- Join a leg to a skid at each corner of a spraying drone's landing gear. A broken tube must be replaceable with hand tools.
- Datum: where the two tube axes meet, at 90°.
- Both tubes are aluminium, 20 mm outside with a 1.5 mm wall. The skid runs straight through.
- The leg ends 14.5 mm from the datum. It leans 15° inward from upright, square to the skid.
- Each tube has a 4.2 mm cross hole, square to both axes: the skid's at the datum, the leg's 31 mm up.
- The skid's axis lies 21 mm above the ground.
- Worst load: the whole 50 kg machine, about 500 N, comes down on one leg.
- It meets mud, fertiliser and pesticide.
- 8,000 a year.

Tubes that must come apart rule out welding, so this is a socket with one M4 cross bolt for each tube. Glass-filled nylon doesn't corrode against the aluminium, and 8,000 a year pays for a mould.

The through socket is 44 mm long and 26.5 mm outside, and the branch reaches 44 mm from the datum. Bores start at 20.1 mm and widen toward their mouths, where a 0.5 mm chamfer leads the tube in. The wall is about 3 mm.

The leg stands on a shoulder 14.5 mm from the datum, so landing loads don't hang on its bolt. The tube's end covers about 71 mm² of it: 500 N presses with 7 MPa.

Round bosses bring the bolt seats to 29 mm apart, clear of the round sockets. The bolts lie across the skid and tilt with the leg, but their nuts reach less than 9 mm down and the socket only 13.3 mm, so nothing touches the ground.

The part in build123d (millimetres):

```python
"""Skid tee."""

import math
from build123d import *

Z = (0, 0, 1)
DRAFT = 0.6  # deep moulded walls
LEAD_IN = 0.5  # chamfer at the mouth of a bore
GEAR_FIT = 20.2
SOCKET_D = 26.5
TEE_HALF, TEE_BRANCH, TEE_STOP, TEE_SCREW, TEE_BOSS = 22, 44, 14.5, 31, 14.5


def lean(length, degrees=DRAFT):
    return abs(length) * math.tan(math.radians(degrees))


def rod(a, b, d, d_end=None):
    """A cylinder or cone from a to b."""
    way = Vector(b) - Vector(a)
    plane = Plane(Vector(a), z_dir=way)
    return Solid.make_cylinder(d / 2, way.length, plane) if d_end in (None, d) else Solid.make_cone(d / 2, d_end / 2, way.length, plane)


def peg(a, b, d, degrees=DRAFT):
    """A drafted boss or core pin, d across at a."""
    return rod(a, b, d, d - 2 * lean((Vector(b) - Vector(a)).length, degrees))


def socket_core(floor, mouth, d):
    """The core of a moulded socket: d across at its floor, drafted, with a lead-in at its mouth."""
    run = Vector(mouth) - Vector(floor)
    r = d / 2 + lean(run.length - LEAD_IN)
    return aim(floor, run) * spun([(0, 0), (d / 2, 0), (r, run.length - LEAD_IN), (r + LEAD_IN, run.length), (0, run.length)])


def spun(profile, axis=Axis.Z):
    """A solid of revolution from (radius, length) pairs."""
    points = [(r, 0, h) if axis == Axis.Z else (h, r, 0) for r, h in profile]
    return Solid.revolve(Face(Wire.make_polygon(points)), 360, axis)


def aim(point, direction):
    """A place whose +Z points along the direction."""
    return Plane(Vector(point), z_dir=Vector(direction)).location


def through_bores():
    return [socket_core((0, 0, 0), (0, s * TEE_HALF, 0), GEAR_FIT - 0.1) for s in (1, -1)]


def branch_bore():
    return rod((0, 0, 0), (TEE_STOP, 0, 0), 17.2, 17.6).fuse(socket_core((TEE_STOP, 0, 0), (TEE_BRANCH, 0, 0), GEAR_FIT - 0.1))


def tee(slant, branch_screw):
    """The branch runs along X; the through tube leans from Y by the slant, and is still solid."""
    screws = [(Vector(0, 0, 0), Vector(Z)), (Vector(TEE_SCREW, 0, 0), Vector(branch_screw))]
    with BuildPart() as piece:
        add([Rot(0, 0, -slant) * rod((0, -TEE_HALF, 0), (0, TEE_HALF, 0), SOCKET_D), rod((0, 0, 0), (TEE_BRANCH, 0, 0), SOCKET_D - 0.3)])
        add([peg(at, at + along * s * TEE_BOSS, 11, 3) for at, along in screws for s in (1, -1)])
        add([branch_bore()] + [rod(at - along * TEE_BOSS, at + along * TEE_BOSS, 4.3) for at, along in screws if along.Z], mode=Mode.SUBTRACT)
    return piece.part


with BuildPart() as piece:
    add(tee(0, Z))
    add(through_bores(), mode=Mode.SUBTRACT)

result = piece.part
```
